When a child swings a toy robot's arm, a small spring under the shoulder should make it click lightly at every 15°; a separate rubber ring holds the arm's weight. The arm turns an acetal wheel 17.2 mm across, with 24 notches that are 0.3 mm deep and have a 1 mm radius; measured from the wheel's axis, two slots in the torso hold the spring's ends, each 3.3 mm wide, open from 9 to 10.3 mm below the axis, and reaching from 9 to 11.2 mm in front of it or behind it. A funnel leads into the rear slot: it starts 5 mm behind the axis, where it is open from 8.6 to 12.3 mm below it. The spring is pushed endways into the front slot and caught by the rear one as the torso closes, it must still press on the wheel in a notch, and 400,000 are needed a year.

The slots suggest a straight leaf, held at both ends and pressed in the middle. Acetal springs back well, and moulding gives leaf and nose in one shot, so no metal spring has to be handled. Plain acetal wears and squeaks when it rubs dry on an acetal wheel, and grease could creep to the rubber ring, so the leaf needs a low-friction grade made to run on acetal.

The leaf is 22 mm long, 3 mm wide and 1.1 mm thick, and rests on supports 18 mm apart. Its nose is 1.2 mm high with a tip of 0.85 mm radius, a little less than the notch's, so that it reaches the floor.

Free, the tip stands 0.3 mm above the notch's floor, which is the preload; on a crest the leaf bends by 0.6 mm. The strain is then 6 × 1.1 × 0.6 / 18² = 1.2%, which acetal bears again and again. At 2.6 GPa the nose presses with about 2 N in a notch and 4 N on a crest, enough for a light click.

All ends are chamfered by 0.3 mm to find their slots. Until the torso closes, only the front slot holds the leaf, and a crest pushes its free end down by 0.6 × 20 / 9 = 1.3 mm. That is too far for the chamfer, but the rear slot's funnel reaches 2 mm lower than the slot, gathers the end and bends the leaf to its preload. The melt enters at one end and runs along the leaf.

CAD program (CadQuery, mm):

```python
"""Detent strip."""

import cadquery as cq

LEAD_IN = 0.3
SHOULDER_Z = 201
WHEEL_R = 8.6
LOBE = 0.3
STRIP = (3, 22, 1.1)
STRIP_Z = 191.8
STRIP_PRELOAD = 0.3


def make_detent_strip():
    """A leaf on two supports, drawn free, so that its nose overlaps the wheel's notch by the preload.

    The origin is halfway along one long edge of the leaf's upper face, 9.2 mm below the wheel's axis; x runs along the leaf, y up and z across it.
    SHOULDER_Z and STRIP_Z are the heights of that axis and that face in the robot.
    """
    wide, long, thick = STRIP
    nose = SHOULDER_Z - WHEEL_R + LOBE + STRIP_PRELOAD - STRIP_Z
    leaf = (
        cq.Workplane("XY")
        .center(0, -thick / 2)
        .rect(long, thick)
        .extrude(wide)
        .edges("|Z")
        .chamfer(LEAD_IN)
    )
    tip = cq.Workplane("XY").center(0, nose - 0.85).circle(0.85).extrude(wide)
    flanks = (
        cq.Workplane("XY")
        .polyline([(-1.3, 0), (1.3, 0), (0.7, nose - 0.6), (-0.7, nose - 0.6)])
        .close()
        .extrude(wide)
    )
    return leaf.union(tip).union(flanks)


result = make_detent_strip()
```
